This hub joins a pressed-steel handwheel to the input shaft of a valve gearbox.
- Datum: the plane where the wheel's sheet rests on the hub, positive outwards, away from the gearbox.
- Shaft: 11.95 mm in diameter, ending at +4. A 4 mm cross hole in it lies at -19, for a spring pin.
- Wheel: 2.5 mm mild steel sheet with an 18.2 mm centre hole, joined for good.
- Someone may pull with 200 N at the rim, 83 mm from the axis: 16.6 Nm of torque, plus tilting.
- The wheel comes off for service by driving out the pin.
- Outdoor use; 4,000 a year.

The joint to the sheet is permanent, so I weld it, and S235 welds readily to the wheel's steel. The hub is turned from bar.

A spigot of 18 mm diameter and 5 mm length centres the wheel. It stands 2.5 mm out of the sheet, which gives the fillet weld a corner to sit in. Behind it a 24 mm shoulder backs the sheet.

The body is 29 mm long, which puts the pin 10 mm from the inner end and gives the shaft a long hold against tilting. At 24 mm diameter, a standard 24 mm pin fills the cross hole. The torque loads the pin with 16.6 Nm / 12 mm = 1.4 kN on each side, about a quarter of what a 4 mm spring pin bears.

Only 3 mm of metal lies between weld and bore, and the weld draws it in. So the 12 mm bore is reamed after welding.

The model, in build123d:

```python
"""Wheel hub."""

from build123d import *

INPUT_D = 12
PIN_D = 4
WHEEL_HUB_D, WHEEL_HUB_L = 24, 29
WHEEL_SPIGOT_D, WHEEL_SPIGOT_L, WHEEL_PIN = 18, 5, 10


def turned(*points):
    """The solid of an (r, z) outline about z."""
    with BuildPart() as part:
        with BuildSketch(Plane.XZ):
            Polygon(*points, align=None)
        revolve()
    return part.part


r, s, b = WHEEL_HUB_D / 2, WHEEL_SPIGOT_D / 2, INPUT_D / 2
with BuildPart() as hub:
    add(turned((b, -WHEEL_HUB_L), (r - 1, -WHEEL_HUB_L), (r, 1 - WHEEL_HUB_L), (r, 0), (s, 0), (s, WHEEL_SPIGOT_L), (b, WHEEL_SPIGOT_L)))
    with Locations((0, 0, WHEEL_PIN - WHEEL_HUB_L)):
        Cylinder(PIN_D / 2, 2 * WHEEL_HUB_D, rotation=(0, 90, 0), mode=Mode.SUBTRACT)

result = hub.part
```
